Keep a 10 kg battery from jumping or shifting sideways in a delivery robot that rolls over lift sills. The pack is 178 mm wide and 80 mm high, and rides 10 mm above a 4 mm steel chassis plate; it must still slide out lengthwise. Beside it run two plastic guide bars, 10 mm thick, whose middles are 48 mm above the plate and which this part has to carry, with 1 mm of play to the pack. A lid lies 94 mm above the plate, and cable bundles begin 124 mm from the pack's middle. Reckon with 100 N up or sideways. Two go into each robot, 600 a year.

A hoop over the pack holds it down and carries both side guides, yet leaves the ends open for sliding. It is 1.5 mm DC01 sheet, 30 mm wide, laser cut and folded four times, then zinc plated.

Inside it measures 200 mm across: 178 for the pack, 1 mm of play and a 10 mm guide on each side. The inside height is 91 mm, which is 1 mm over the pack. With the sheet's thickness the top comes to 92.5 mm and stays 1.5 mm under the lid; thicker steel would use up that gap.

The feet turn outward, where a screwdriver reaches them with the hoop in place. They end 122 mm from the middle, just short of the cables, and each has a 4.5 mm hole for an M4 screw into the chassis plate. A 3.4 mm hole in each leg, 48 mm up, takes the guide's tapping screw from outside.

The part in FreeCAD (millimetres):

```python
"""Battery strap."""

import math
import FreeCAD as App
import Part
from FreeCAD import Vector

SIDES = (-1, 1)
CLEAR = {3: 3.4, 4: 4.5, 5: 5.5, 6: 6.6, 8: 9}
CASTOR_H = 128
PAD_T = 10
STEEL_T, CHASSIS_Z = 4, CASTOR_H + PAD_T
CHASSIS_TOP = CHASSIS_Z + STEEL_T
BATTERY = (450, 178, 80)
PACK_PLAY = 1
STRAP_W = 30
STRAP_T = 1.5
STRAP_SCREW_Y = 114
RUNNER = (430, 20, 10)
GUIDE_Z = 190
STRAP_Y = BATTERY[1] / 2 + PACK_PLAY + RUNNER[2]


def outline(points, x):
    """A closed face across x through square corners (y, z, radius)."""
    spots, spans, edges = [Vector(x, p[0], p[1]) for p in points], [], []
    for k, p in enumerate(spots):
        r = points[k][2]
        a = (spots[k - 1] - p).normalize()
        b = (spots[(k + 1) % len(spots)] - p).normalize()
        spans.append((p + a * r, p + (a + b) * (r * (1 - math.sqrt(0.5))), p + b * r, r))
    for (first, middle, last, r), following in zip(spans, spans[1:] + spans[:1]):
        if r > 0:
            edges.append(Part.Arc(first, middle, last).toShape())
        edges.append(Part.LineSegment(last, following[0]).toShape())
    return Part.Face(Part.Wire(edges))


y, high, foot = STRAP_Y, RUNNER[2] + BATTERY[2] + PACK_PLAY, STRAP_SCREW_Y + 8
t = STRAP_T
inner, outer = t, 2 * t  # bend radii

section = outline([
    (-foot, 0, 0), (-y, 0, outer), (-y, high, inner),
    (y, high, inner), (y, 0, outer), (foot, 0, 0),
    (foot, t, 0), (y + t, t, inner), (y + t, high + t, outer),
    (-y - t, high + t, outer), (-y - t, t, inner), (-foot, t, 0),
], -STRAP_W / 2)
strap = section.extrude(Vector(STRAP_W, 0, 0))

holes = [Part.makeCylinder(CLEAR[4] / 2, t + 2, Vector(0, s * STRAP_SCREW_Y, -1)) for s in SIDES]
holes.append(Part.makeCylinder(CLEAR[3] / 2, 2 * foot, Vector(0, -foot, GUIDE_Z - CHASSIS_TOP), Vector(0, 1, 0)))
strap = strap.cut(holes)

result = strap
Part.show(result)
```
